- A satellite turns itself by speeding this part up or down. It must store at least 0.5 mN m s at 6,000 rpm.
- Datum: the motor's mounting face. The 3 mm shaft ends 9.5 mm from it. Over the last 5 mm it has a flat, 1.2 mm from the axis.
- A 2 mm plate covers the motor's face. On it sit three screw heads, 4 mm wide and 1.6 mm high, on a 12 mm circle.
- Room: 24 mm in diameter, out to 11 mm from the datum.
- Peak motor torque 3.5 mN m. It has to run true and in balance, in vacuum, and come off for service.
- 60 a year.

Stored momentum in a 24 mm space calls for a dense metal with its mass far out. At 22 mm in diameter and 6.5 mm wide, stainless steel gives an inertia of about 1,000 g mm², so 0.62 mN m s at 6,000 rpm. The same wheel in aluminium would store about 0.21 and fail.

It ends level with the shaft and begins 3 mm from the motor's face, 1 mm off the plate. The screw heads stand higher than that. A recess of 17 mm diameter and 2.5 mm depth lets the wheel run over them, with 0.5 mm to spare at the side and 1.9 mm above. It also takes mass from the middle, where it does little.

Rim, recess and bore are turned in one chucking, so they run true to each other. Two M2 set screws face each other, one of them on the shaft's flat; a single one would unbalance the wheel. Outside the thread their holes widen to 2.2 mm.

The model, in build123d:

```python
"""Flywheel. z = 0 is its recessed face, 3 mm from the motor's mounting face; z points away from the motor."""

from build123d import *

M2_CLEAR = 2.2
BREAK = 0.3
SHAFT_D = 3
WHEEL_D, WHEEL_W, WHEEL_RECESS_D, WHEEL_RECESS_L = 22, 6.5, 17, 2.5
GRUB_Z = 4.5
GRUB_THREAD_R = 7
ON_FLOOR = (Align.CENTER, Align.CENTER, Align.MIN)
GRUB_AXES = [Pos(0, 0, GRUB_Z) * Rot(turn, 0, 0) for turn in (-90, 90)]

with BuildPart() as wheel:
    Cylinder(WHEEL_D / 2, WHEEL_W, align=ON_FLOOR)
    chamfer(wheel.edges().filter_by(GeomType.CIRCLE), BREAK)
    Cylinder(WHEEL_RECESS_D / 2, WHEEL_RECESS_L, align=ON_FLOOR, mode=Mode.SUBTRACT)
    Hole(SHAFT_D / 2)
    chamfer(wheel.edges().filter_by(GeomType.CIRCLE).group_by(SortBy.RADIUS)[0].sort_by(Axis.Z)[0], BREAK)
    with Locations(*GRUB_AXES):
        Cylinder(2 / 2, WHEEL_D, align=ON_FLOOR, mode=Mode.SUBTRACT)  # M2
        with Locations((0, 0, GRUB_THREAD_R)):
            Cylinder(M2_CLEAR / 2, WHEEL_D, align=ON_FLOOR, mode=Mode.SUBTRACT)

result = wheel.part
```
